Floor, front wall and rear wall of the box that joins a survey catamaran's hulls; x runs forward from its middle, y to port, z up from its underside, in mm. The box is 480 long, and a 2 mm cover closes top and ends, its outside passing y ±635 z 0 and 27, ±540 z 118, ±380 z 186. Hull pegs with 20 mm spigots stand at x ±180, y ±505 and ±585. An engine adapter 112 across passes the rear wall at y 0, z 77, with M6 mounts at y ±72, z 18 and 136. A fuel tank on its drawer enters from the front within y 276 to 543, z 22 to 159, and its upper port corner slopes from y 404, z 146 to y 535, z 90; its bay must drain and breathe downwards. Air spigots pass the floor: 116 round at x 150, y −340, and 86 × 68 at x −140, y 89. Conduits 24 across pass the floor at x −208, y ±545, and a socket wrench reaches the lifting handles' bolts through it at x ±110, y ±531. Smaller fittings stand where the program puts them. Lifting puts 520 N at y ±594. Fresh-water spray; 30 a year.

Folding floor and both walls from one 2 mm sheet of 5052 leaves two bends where welded seams would stand in spray. The alloy folds at a 3 mm inside radius and welds well. Laser cutting puts every hole in the flat sheet, without tooling.

- **Outline:** it lies 2 mm inside the cover's skin, so the cover laps its edges and can be welded from outside.
- **Lifting:** at most 520 × 594 / 184 = 1,680 N in the floor, over 480 × 2 mm, which is 1.7 MPa in plain sheet.
- **Rear wall:** a 124 mm hole leaves the adapter 6 mm all round to move on its mounts.
- **Front wall:** the tank's opening runs from y 274 to 548. Its upper port corner is cut off along the slope of the roof, which keeps more wall there.
- **Floor:** seven slots of 90 × 8 mm in the tank's bay drain it and let heavy vapour fall out.
- **Holes for the air spigots:** 0.6 mm over size.

The part in build123d (millimetres):

```python
"""Bridge pan. Floor, front wall and rear wall, folded from one sheet."""

from build123d import *

SIDES = (1, -1)  # port, starboard
AHEAD = (1, 0, 0)
UP = (0, 0, 1)
CLEAR = {3: 3.4, 4: 4.5, 5: 5.5, 6: 6.6, 8: 9, 12: 12.3, 16: 16.3, 20: 20.5}  # clearance holes by thread
CLINCH_HOLE, POST_HOLE = {4: 5.4, 5: 6.4}, 7.2
HULL_CENTRES = 1090
FOOT_BOLTS = (360, 80)  # four M8 a foot, driven from below through wells in the hull
PEG_SPIGOT = (20, 9)
SOCKET_X = -208
SHEET, BEND_R = 2, 3
BRIDGE_LENGTH, BRIDGE_HEIGHT = 480, 186
BRIDGE_EDGE = [(635, 0), (635, 27), (540, 118), (380, BRIDGE_HEIGHT)]  # half the end view: y, z
REAR = -BRIDGE_LENGTH / 2
WHIP_AT = (438, 138)  # y, z on the rear wall
HANDLE_UP = 57
HANDLE_SPAN = 220
ACCESS_D = 25
GROMMET_HOLE = 25
CONDUIT_D = 24
LOOM_AT, IGNITION_AT, HOSES_AT = (125, 70), (125, 37), (278, 154)  # y, z on the rear wall
SWITCH_AT = (-60, 130)
CHARGE_AT = (60, 130)
INTAKE_AT, OUTLET_AT = (150, -340), (-140, 100)  # cooling air, through the floor; the lidar's screw is driven through the intake's hole
STACK_SPIGOT = 116
BAY_FAN_HOLES = 105
SPIGOT_PLAY = 0.6
DUCT_SCREWS = (98, 82)
DUCT_SPIGOT, DUCT_SPIGOT_Y = (86, 68, 10), -11  # length, width, corner; and its middle's y from the middle of the duct
LIMBER_HOLES = [(225, y) for y in (460, 235, -235, -460, -620)]  # and as far aft
BAY_OPENING = [(274, 20), (548, 20), (548, 95), (380, 166), (274, 166)]  # y, z in the front wall
COVER_SCREWS = [(290, 12.5), (410, 12.5), (558, 30), (558, 80), (460, 141), (300, 175)]
FLOOR_SLOTS = ((0, 355), 90, 70, 7)
SLOT_W = 8
BAY_DRAIN = (225, 620, 10)  # and as far aft
TANK_X = 20
DRAWER_POSTS, DRAWER_PADS = ([(TANK_X + s * 150, y) for s in SIDES] for y in (284, 470))
CRANK_Z = 77
MOUNTS = (144, 118)
WALL_HOLE = 124
TRAY_POSTS = [(-10, -176), (-20, 0), (-10, 176), (-181, -220), (-181, -118), (-181, 220)]
BOX_X = 96
BOX = (160, 220, 75)
BOX_FLANGE = 12
BOX_FEET = (BOX[0] + BOX_FLANGE, 200)
BATTERY_X = 100
BATTERY_Y = 174
CRADLE_SCREWS = (60, 159)


def aim(at, way, x_dir=None):
    """A place whose z axis points along way."""
    return Plane(origin=at, z_dir=way, x_dir=x_dir).location


def grid(size):
    return [(i * size[0] / 2, j * size[1] / 2) for i in (-1, 1) for j in (-1, 1)]


def on_slope(slope, x, up, side):
    """A place on the bridge's lower (1) or upper (2) slope, so far up from that slope's foot; z points out."""
    (y0, z0), (y1, z1) = BRIDGE_EDGE[slope:slope + 2]
    run = Vector(0, side * (y1 - y0), z1 - z0).normalized()
    return aim(Vector(x, side * y0, z0) + run * up, (0, side * run.Z, -side * run.Y), AHEAD)


def under_handle(x, side):
    """Where the axis of a handle's bolt meets the floor."""
    foot = Plane(on_slope(1, x, HANDLE_UP, side))
    return x, round(foot.origin.Y - foot.z_dir.Y * (foot.origin.Z - SHEET / 2) / foot.z_dir.Z)


BOX_SCREWS = [(BOX_X + x, y) for x, y in grid(BOX_FEET)]
FOOT_PEGS = [(x, s * HULL_CENTRES / 2 + y) for s in SIDES for x, y in grid(FOOT_BOLTS)]
CRADLE_POSTS = [(BATTERY_X + x, s * BATTERY_Y + y) for s in SIDES for x, y in grid(CRADLE_SCREWS[::-1])]
ACCESS_HOLES = [under_handle(end * HANDLE_SPAN / 2, s) for s in SIDES for end in SIDES]
STACK_HOLES = grid((BAY_FAN_HOLES, BAY_FAN_HOLES))
STACK_SCREWS = [(x + u, y + v) for (x, y), holes in ((INTAKE_AT, STACK_HOLES), (OUTLET_AT, grid(DUCT_SCREWS))) for u, v in holes]
CONDUIT_HOLE, PEG_HOLE = CONDUIT_D + 0.4, PEG_SPIGOT[0] + 0.2
FLOOR_HOLES = [*((*at, PEG_HOLE) for at in FOOT_PEGS), *((SOCKET_X, s * HULL_CENTRES / 2, CONDUIT_HOLE) for s in SIDES), *((*at, ACCESS_D) for at in ACCESS_HOLES),
               *((*at, POST_HOLE) for at in TRAY_POSTS + CRADLE_POSTS + BOX_SCREWS + DRAWER_POSTS), (*INTAKE_AT, STACK_SPIGOT + SPIGOT_PLAY),
               *((*at, CLEAR[4]) for at in STACK_SCREWS), *((end * x, y, d) for end in SIDES for x, y, d in [BAY_DRAIN, *((*at, 5) for at in LIMBER_HOLES)])]
REAR_HOLES = [(0, CRANK_Z, WALL_HOLE), *((y, CRANK_Z + z, CLEAR[6]) for y, z in grid(MOUNTS)), (*LOOM_AT, CLEAR[20]), (*IGNITION_AT, CLEAR[12]), (*WHIP_AT, CLEAR[12]), (*HOSES_AT, GROMMET_HOLE)]
FRONT_HOLES = [(*SWITCH_AT, CLEAR[12]), (*CHARGE_AT, CLEAR[20]), *((*at, CLINCH_HOLE[4]) for at in COVER_SCREWS)]


def drilled(holes):
    """A sketch of round holes, each (x, y, diameter)."""
    with BuildSketch() as sketch:
        for x, y, d in holes:
            with Locations((x, y)):
                Circle(d / 2)
    return sketch.sketch


def bridge_outline(inset, foot):
    """The bridge's end view, so far inside its skin, from the height foot up."""
    half = [Vector(*p) for p in BRIDGE_EDGE] + [Vector(0, BRIDGE_HEIGHT)]
    inward = [(b - a).normalized().rotate(Axis.Z, 90) for a, b in zip(half, half[1:])]
    corners = [(half[0].X - inset, foot)] + [tuple(p + (m + n) * (inset / (1 + m.dot(n))))[:2] for p, m, n in zip(half[1:], inward, inward[1:])]
    with BuildSketch() as sketch:
        Polygon(*corners, *[(-y, z) for y, z in corners[::-1]], align=None)
        fillet(sketch.vertices().filter_by(lambda v: v.Y > foot + 1), BEND_R + SHEET - inset)
    return sketch.sketch


def channel(width, height, radius):
    """A rectangle on y = 0 whose lower corners are rounded."""
    with BuildSketch() as sketch:
        Rectangle(width, height, align=(Align.CENTER, Align.MIN))
        fillet(sketch.vertices().group_by(Axis.Y)[0], radius)
    return sketch.sketch


def slots(middle, length, pitch, count):
    """A row of air slots, each along the sketch's y."""
    with BuildSketch() as sketch:
        with Locations(middle):
            with GridLocations(pitch, 0, count, 1):
                SlotOverall(length, SLOT_W, rotation=90)
    return sketch.sketch


def outlet_outline(inset=0):
    """The generator duct's spigot seen from above, so far inside its skin."""
    length, width, corner = DUCT_SPIGOT
    with BuildSketch() as sketch:
        with Locations((0, DUCT_SPIGOT_Y)):
            RectangleRounded(length - 2 * inset, width - 2 * inset, corner - inset)
    return sketch.sketch


def floor_cuts():
    with BuildSketch() as sketch:
        add(drilled(FLOOR_HOLES))
        add(slots(*FLOOR_SLOTS))
        with Locations(OUTLET_AT):
            add(outlet_outline(-SPIGOT_PLAY / 2))
    return sketch.sketch


def front_cuts():  # the tank slides in here
    with BuildSketch() as sketch:
        Polygon(*BAY_OPENING, align=None)
        fillet(sketch.vertices(), 4)
        add(drilled(FRONT_HOLES))
    return sketch.sketch


with BuildPart() as pan:
    with BuildSketch(Plane.XZ):
        add(channel(BRIDGE_LENGTH, BRIDGE_HEIGHT, BEND_R + SHEET))
        with Locations((0, SHEET)):
            add(channel(BRIDGE_LENGTH - 2 * SHEET, BRIDGE_HEIGHT, BEND_R), mode=Mode.SUBTRACT)
    extrude(amount=BRIDGE_EDGE[0][0], both=True)
    with BuildSketch(Plane.YZ):
        add(bridge_outline(SHEET, -1))
    extrude(amount=BRIDGE_LENGTH, both=True, mode=Mode.INTERSECT)
    extrude(floor_cuts(), SHEET, dir=UP, mode=Mode.SUBTRACT)
    with BuildSketch(Plane.YZ.offset(REAR)):
        add(drilled(REAR_HOLES))
    extrude(amount=SHEET, mode=Mode.SUBTRACT)
    with BuildSketch(Plane.YZ.offset(-REAR)):
        add(front_cuts())
    extrude(amount=-SHEET, mode=Mode.SUBTRACT)

result = pan.part
```
